A survey boat carries its GNSS antenna on a low housing that bridges the deck between two hatches. Design that housing. Datum is the centre of its seat on the deck, X forward, Y to port. It sits on a soft seal, 2 mm thick when tight, over M4 deck holes at X ±51, Y ±120 mm.

On top, at the centre, stands a post with a 34 mm foot and an M12 stem; it carries a 550 g antenna, 200 mm across. A 36 × 120 mm backing plate lies under the top. An M12 cable jack goes at Y 80. Below, on the deck, is a 2.4 GHz control receiver, 34 mm wide, from Y −125 to −45, with a stub aerial that reaches 54 mm above the deck at Y −105. The hatch lids end about 71 mm either side of the datum. It sees full sun and spray. Make 20 a year.

The control receiver's aerial is inside, so the housing must let radio through; that rules out sheet metal. ASA passes it and stands sunlight, and a vacuum-formed shell needs only a cheap tool for 20 a year.

The box is 60 mm high with a 3 mm wall. On its 2 mm seal the inside of the top is 59 mm above the deck, 5 mm over the stub aerial. The top is 54 × 284 mm, and the sides slope 14° for release from the tool. After the rounded edges the inside keeps about 38 mm of flat, enough for the 36 mm backing plate that spreads the post's load.

The flange is 116 × 330 mm, so it stays about 13 mm short of each lid. Its four 4.5 mm holes match the deck. They lie about 10 mm outside the foot of the walls, which leaves room for a screw head. Two 12.5 mm holes in the top take the post's stem and the jack.

The model, in CadQuery:

```python
"""Antenna box."""

from math import cos, radians, tan
import cadquery as cq

EDGE_R = 10
BOX_L, BOX_W, BOX_R, BOX_H, BOX_WALL, BOX_SLOPE = 54, 284, 14, 60, 3, 14
BOX_FLANGE_L = 116
BOX_FLANGE_W = 330
BOX_BOLTS = [(x, y) for x in (-51, 51) for y in (-120, 120)]
POST_NECK = 12
BOX_JACK_Y = 80
CLEAR = {3: 3.4, 4: 4.5, 5: 5.5, 6: 6.6, 8: 9}


def cosd(angle):
    return cos(radians(angle))


def tand(angle):
    return tan(radians(angle))


def mound(length, width, corner, top, bottom, skin, slope, edge=EDGE_R):
    """A rounded block with sloping sides, sized at its top; skin gives the face that lies so far inside it."""
    grow = (top - bottom) * tand(slope) - skin / cosd(slope)
    outline = cq.Sketch().rect(length + 2 * grow, width + 2 * grow).vertices().fillet(corner + grow).reset()
    return (
        cq.Workplane("XY", origin=(0, 0, bottom))
        .placeSketch(outline)
        .extrude(top - skin - bottom, taper=slope)
        .faces(">Z")
        .edges()
        .fillet(edge - skin)
    )


def hat_form(length, width, corner, height, wall, slope, skin, margin=40):
    """A mound on a flat sheet: its outside, or with skin = wall the forming tool."""
    z = wall - skin
    x, y = length / 2 + margin, width / 2 + margin
    return (
        cq.Workplane("XY", origin=(0, 0, z - 15))
        .box(length + 2 * margin + 30, width + 2 * margin + 30, 15, centered=(True, True, False))
        .union(mound(length, width, corner, height, -2, skin, slope))
        # the foot of the mound, without the rim of the sheet
        .edges(cq.selectors.BoxSelector((-x, -y, z - 0.01), (x, y, z + 0.01)))
        .fillet(2 + skin)
    )


def box_form(skin, margin=40):
    return hat_form(BOX_L, BOX_W, BOX_R, BOX_H, BOX_WALL, BOX_SLOPE, skin, margin)


box = (
    cq.Workplane("XY")
    .rect(BOX_FLANGE_L, BOX_FLANGE_W)
    .extrude(BOX_H + 5)
    .edges("|Z")
    .fillet(BOX_R)
    .faces(">Z")
    .workplane(origin=(0, 0, 0))
    .pushPoints(BOX_BOLTS)
    .hole(CLEAR[4])
    .pushPoints([(0, 0), (0, BOX_JACK_Y)])
    .hole(2 * (POST_NECK / 2 + 0.25))
    .intersect(box_form(0))
    .cut(box_form(BOX_WALL))
)

result = box
```
